In a drone's 50 V supply, circuit boards 2 mm thick are stacked over a row of terminals, with 17 mm between the faces. This part fills that gap and carries the current, clamped end to end by an M6 bolt on its axis. The boards have 8.6 mm holes there, and two posts may meet in one hole from both sides. The neighbouring bolt, of other polarity, is 24 mm away. The lowest posts pass a rubber grommet of 14 mm bore, which has to seal round them. The current is 360 A for hours, and up to 770 A for seconds. 1,100 are needed a year.

Copper carries this current almost without heat. At 14.3 mm outside and 6.6 mm inside, the section is 126 mm², so 360 A is 2.9 A/mm². Over 17 mm the resistance is about 2.3 µΩ, and the loss 0.3 W. The post is tinned for lasting contact.

The diameter also stretches the 14 mm grommet slightly, so it seals, and leaves 9.7 mm to the next post.

One end has a spigot of 8.4 mm that centres the post in the board's hole. It is 0.9 mm long, so that two of them meet inside a 2 mm board with 0.2 mm to spare, and the bolt's force goes through the broad faces. The other end is plain with a 0.4 mm chamfer. All of it is round, so it is turned and drilled from bar.

The part in build123d (millimetres):

```python
"""Bus post."""

from build123d import *

CLEAR = {3: 3.4, 4: 4.5, 5: 5.5, 6: 6.6, 8: 9}
LEAD_IN = 0.4
BOARD_POSTS = (8, 17)
BUS_D = 14.287
BUS_SPIGOT = (8.4, 0.9)
Z = Vector(0, 0, 1)
UP = (Align.CENTER, Align.CENTER, Align.MIN)


def rod(at, along, d, length, mode=Mode.ADD):
    with Locations(Plane(at, z_dir=along)):
        Cylinder(d / 2, length, align=UP, mode=mode)


def bore(at, along, d, depth):
    rod(at, along, d, depth, Mode.SUBTRACT)


def face_of(points):
    """A polygon that faces up whichever way its corners are listed."""
    area = sum(a[0] * b[1] - a[1] * b[0] for a, b in zip(points, [*points[1:], points[0]]))
    Polygon(*(points if area > 0 else points[::-1]), align=None)


def turned(points):
    """The solid of revolution of (radius, z) corners."""
    with BuildPart(mode=Mode.PRIVATE) as body:
        with BuildSketch(Plane.XZ):
            face_of(points)
        revolve(axis=Axis.Z)
    return body.part


BUS_SIDE = [(BUS_SPIGOT[0] / 2, -BUS_SPIGOT[1]), (BUS_SPIGOT[0] / 2, 0), (BUS_D / 2, 0), (BUS_D / 2, BOARD_POSTS[1] - LEAD_IN), (BUS_D / 2 - LEAD_IN, BOARD_POSTS[1])]

with BuildPart() as post:
    add(turned([(0, -BUS_SPIGOT[1]), *BUS_SIDE, (0, BOARD_POSTS[1])]))
    bore((0, 0, BOARD_POSTS[1]), -Z, CLEAR[6], BOARD_POSTS[1] + BUS_SPIGOT[1])

result = post.part
```
